- The face that a robot's grippers bolt to; it is used at every tool change.
- Datum: the reducer's output face, heights forward.
- Output: Ø32, stands 2 mm proud of the reducer's body. It has six M3 threads on Ø13.5 and a Ø3 dowel 13 from the axis, which stands out by 4.
- Tool side: ISO 9409-1-31.5-4-M5 at height 13. This means a Ø40 h8 pilot, a Ø20 H7 recess, and four M5 threads and a Ø5 H7 dowel hole on a 31.5 circle.
- A fixed ring of 41 mm bore surrounds it up to height 5.
- Load: 5 kg of tool and part, 12 N m peak about the axis, up to 29 N m of bending.
- Workshop air, 500 a year.

The standard fixes the front and the reducer the back, so the work is in the 13 mm between them. The M5 threads see many tool changes. I therefore turn the flange from 42CrMo4, tempered as sold, and blacken it.

The six M3 screws go through the floor of the recess. A 9.5 mm deep recess leaves a 3.5 mm floor. The heads rise 3 mm above that, so a tool's spigot still has 6.5 mm. Torque puts 12 / (6 x 0.00675) = 300 N on each screw, and bending pulls the worst with about 2 x 29 / (6 x 0.00675) = 1.4 kN. The dowel fixes the angle.

At the back a 1.5 mm skirt fits over the output and centres the flange. It ends 0.5 mm short of the reducer's body, so it does not rub. The M5 threads are 8 mm deep and the dowel hole 7, both outside the recess, where the metal is full height.

CAD program (build123d, mm):

```python
"""Tool flange."""

import math
from collections import namedtuple
from build123d import *

FLANGE_X = 80
LEAD_IN = 0.5
PLAY = 0.03
PITCH = {3: 0.5, 4: 0.7, 5: 0.8, 6: 1, 8: 1.25, 10: 1.5}
CLEAR = {3: 3.4, 4: 4.5, 5: 5.5, 6: 6.6}
Reducer = namedtuple("Reducer", "d length proud bore pcd screw screws out_d out_pcd out_screw out_screws out_thread dowel dowel_at")
SMALL_DOWEL = (3, 8)
DOWEL_PLAY = 0.02  # in the piece that slides onto it
SIZE_14 = Reducer(55, 21, 2, 38, 49, 3, 6, 32, 13.5, 3, 6, 7, SMALL_DOWEL, -13)
J6_SEAT = 41
HOLDER_T = 3
FLANGE_D, FLANGE_PCD, FLANGE_RECESS = 40, 31.5, (20, 9.5)  # ISO 9409-1-31.5-4-M5; a spigot has 6.5 over the screw heads
J6_RING = J6_SEAT + HOLDER_T
J6_OUTPUT = J6_RING + SIZE_14.length + SIZE_14.proud
FRONT, BACK, LEFT, RIGHT, UP, DOWN = (Vector(v) for v in [(1, 0, 0), (-1, 0, 0), (0, 1, 0), (0, -1, 0), (0, 0, 1), (0, 0, -1)])
SUB = Mode.SUBTRACT


def sin(degrees):
    return math.sin(math.radians(degrees))


def cos(degrees):
    return math.cos(math.radians(degrees))


def corners(points):
    """The corners of a closed outline. A third number is a corner's radius or, if negative, its chamfer."""
    out = []
    for before, here, after in zip(points[-1:] + points[:-1], points, points[1:] + points[:1]):
        p, size = Vector(here[:2]), here[2] if len(here) > 2 else 0
        u, v = (Vector(before[:2]) - p).normalized(), (Vector(after[:2]) - p).normalized()
        half = u.get_angle(v) / 2
        if size > 0:
            run = size * cos(half) / sin(half)
            out.append([p + u * run, p + (u + v).normalized() * (size / sin(half) - size), p + v * run])
        else:
            out.append([p - u * size, p - v * size] if size else [p])
    return out


def outline(points):
    """A sketch in the XY plane through these corners."""
    area = sum(a[0] * b[1] - a[1] * b[0] for a, b in zip(points, points[1:] + points[:1]))
    ring, edges = corners(points if area > 0 else points[::-1]), []
    for corner, following in zip(ring, ring[1:] + ring[:1]):
        if len(corner) > 1:
            edges.append(Edge.make_three_point_arc(*corner) if len(corner) == 3 else Edge.make_line(*corner))
        if (corner[-1] - following[0]).length > 1e-6:
            edges.append(Edge.make_line(corner[-1], following[0]))
    return Face(Wire(edges))


def span(u0, u1, v0, v1, r=0):
    return [(u0, v0, r), (u1, v0, r), (u1, v1, r), (u0, v1, r)]


def facing(way, at=(0, 0, 0)):
    """A plane that looks along way. On those that look left, angles count from +z toward +x."""
    return Plane(at, x_dir=FRONT if abs(way.Z) > 0.99 else UP if abs(way.Z) < 0.01 else LEFT, z_dir=way)


def polar(plane, r, angle, height=0):
    return plane.from_local_coords((r * cos(angle), r * sin(angle), height))


def bolt_circle(plane, pcd, count, start=None):
    return [polar(plane, pcd / 2, (180 / count if start is None else start) + 360 * k / count) for k in range(count)]


def turn(profile, plane=Plane.XY, mode=Mode.ADD):
    """Revolves a profile of (radius, height) about the plane's normal."""
    revolve(plane.location * (Plane.XZ * outline(profile)), Axis(plane.origin, plane.z_dir), mode=mode)


class Holes(namedtuple("Holes", "kind way at d depth pitch", defaults=[0])):
    """A pattern of like holes: at lists their mouths, and way points out of the metal.
    Kinds: clear and sink (flat floor), tap (blind) and nut (tapped through), ream (blind), seat (bored, with a lead-in)."""

    @property
    def lead(self):
        return self.pitch or PITCH[self.d]

    @property
    def pilot(self):
        """Diameter and full depth of the hole that is drilled first."""
        if self.kind == "ream":
            return round(self.d - (0.5 if self.d > 13 else 0.2), 1), self.depth + 1
        return round(self.d - self.lead, 1), self.depth + 2 * self.lead

    def profile(self):
        r = self.d / 2
        if self.kind == "seat":
            return [(0, 0), (r + LEAD_IN, 0), (r, -LEAD_IN), (r, -self.depth), (0, -self.depth)]
        if self.kind in ("tap", "ream"):
            d, deep = self.pilot
            return [(0, 0), (r, 0), (r, -self.depth), (d / 2, -self.depth), (d / 2, -deep), (0, -deep - 0.182 * d)]
        return span(0, r, -self.depth, 0)

    def places(self, lift=0):
        return [facing(self.way, p + self.way * lift).location for p in self.at]

    def clearance(self, thickness):
        """The holes that these screws pass in the piece that they hold."""
        return Holes("clear", self.way, [p + self.way * thickness for p in self.at], CLEAR[self.d], thickness)

    def threads(self):
        return [{"male": False, "d": self.d, "pitch": self.lead, "from": list(p), "to": list(p - self.way * self.depth)} for p in self.at]


def drill(*patterns):
    for holes in patterns:
        cutter = Solid.revolve(Plane.XZ * outline(holes.profile()), 360, Axis.Z)
        add([cutter.moved(place) for place in holes.places()], mode=SUB)


def dowel_hole(plane, reducer, way, play=DOWEL_PLAY):
    """In the face that lies on a reducer's output."""
    return Holes("ream", way, [polar(plane, reducer.dowel_at, 0)], reducer.dowel[0] + play, reducer.dowel[1] / 2 + 1)


C = -LEAD_IN  # a chamfer in a profile


def shaft(d):
    """The radius of a pilot for a bore of d."""
    return (d - PLAY) / 2


FLANGE_H, FLANGE_FLOOR = FLANGE_X - J6_OUTPUT, FLANGE_X - J6_OUTPUT - FLANGE_RECESS[1]
TOOL_FLANGE = [(0, 0), (SIZE_14.out_d / 2, 0), (SIZE_14.out_d / 2, -1.5, C), (shaft(FLANGE_D), -1.5, C), (shaft(FLANGE_D), FLANGE_H, C), (FLANGE_RECESS[0] / 2, FLANGE_H, C),
               (FLANGE_RECESS[0] / 2, FLANGE_FLOOR), (0, FLANGE_FLOOR)]
FLANGE_TAPS = Holes("tap", UP, bolt_circle(Plane.XY.offset(FLANGE_H), FLANGE_PCD, 4), 5, 8)
FLANGE_DOWEL = Holes("ream", UP, [Vector(FLANGE_PCD / 2, 0, FLANGE_H)], 5, 7)
FLANGE_HOLES = Holes("clear", UP, bolt_circle(Plane.XY.offset(FLANGE_FLOOR), SIZE_14.out_pcd, SIZE_14.out_screws), CLEAR[3], FLANGE_FLOOR)
FLANGE_CLOCK = dowel_hole(Plane.XY, SIZE_14, DOWN)


def turned(profile, *holes):
    with BuildPart() as piece:
        turn(profile)
        drill(*holes)
    return piece.part


result = turned(TOOL_FLANGE, FLANGE_TAPS, FLANGE_DOWEL, FLANGE_HOLES, FLANGE_CLOCK)
```
